The handle of an opera glass tilts on a drum that turns about a fixed stud. A disc spring on top creates the friction. The part wanted here compresses that spring, sets the friction at assembly and closes the drum.

Heights are from the stud's end face. The stud is tapped M3, 5.5 mm deep. The disc spring is 10 mm outside, 5.2 mm inside and 0.75 mm high when free. It rests at 0.1 mm and gives the wanted 330 N when squeezed to 0.56 mm high. The drum is 13.5 mm in diameter; its rim stands at 0.5 mm and turns, while stud and spring stand still. Nothing may rub on that rim.

The fitter turns this part from outside until the friction feels right, then fixes it there for good. It is on show and may rise 3 mm above the drum's rim. A thousand are needed each year.

A screw with a broad, flat head is enough: the head is the lid and presses the spring directly. With the spring at 0.56 mm its underside lies at 0.66 mm, which clears the turning rim by 0.16 mm.

It is turned from C360 brass and nickel plated. The head is 14 mm across, so it covers the drum's edge by 0.25 mm, and 1.2 mm thick with a 0.5 mm radius on top. Fine slanted nicks round the edge give the fitter a grip and save a slot in the visible face.

The M3 shank is 5.5 mm long. Its first 1.5 mm is relieved to 2.3 mm as thread run-out, which leaves 4 mm of thread. The relief is the weakest section of the shank: 330 N on 4.15 mm² is 80 MPa. The head is stressed more where it meets the relief. The spring's inner edge, 5.2 mm across, bends it there with about 44 N mm per mm, and 6 × 44 / 1.2² is about 180 MPa. Half-hard C360 yields at about 310 MPa, so both hold. A tenth of a turn moves the lid 0.05 mm, about a quarter of the spring's squeeze, so it is set by small steps and thread-locked.

The part in CadQuery (millimetres):

```python
"""Drum lid. Screwed down on the disc spring until the swing holds 0.3 N m, and thread-locked there.
z = 0 is the head's underside, 0.66 mm above the stud's end face; the shank points down."""

from math import pi
import cadquery as cq

EDGE = 0.3  # chamfer at the start of a thread or seat
NICK_PITCH, NICK_DEPTH, NICK_R, NICK_L, NICK_SLANT = 0.8, 0.1, 0.2, 1.3, 20  # milled edges
LID_D = 14
LID_T = 1.2
LID_R = 0.5
LID_THREAD = 3
LID_SHANK = 5.5
RELIEF_D = 2.3
RELIEF_W = 1.5


def milled_edge(d, z):
    """The slanted nicks that the knurl leaves round a narrow rim."""
    count = 4 * int(pi * d / NICK_PITCH / 4)
    nick = cq.Workplane("XY").cylinder(NICK_L, NICK_R).rotate((0, 0, 0), (1, 0, 0), NICK_SLANT).val()
    return (
        cq.Workplane("XY", origin=(0, 0, z))
        .polarArray(d / 2 + NICK_R - NICK_DEPTH, 180 / count, 360, count)
        .eachpoint(lambda loc: nick.moved(loc), useLocalCoordinates=True)
    )


lid = (
    cq.Workplane("XY")
    .circle(LID_D / 2)
    .extrude(LID_T)
    .faces(">Z")
    .edges()
    .fillet(LID_R)
    .faces("<Z")
    .workplane()
    .circle(RELIEF_D / 2)
    .extrude(RELIEF_W)
    .faces("<Z")
    .workplane()
    .circle(LID_THREAD / 2)
    .extrude(LID_SHANK - RELIEF_W)
    .faces("<Z")
    .edges()
    .chamfer(EDGE)
)

result = lid.cut(milled_edge(LID_D, (LID_T - LID_R) / 2))
```
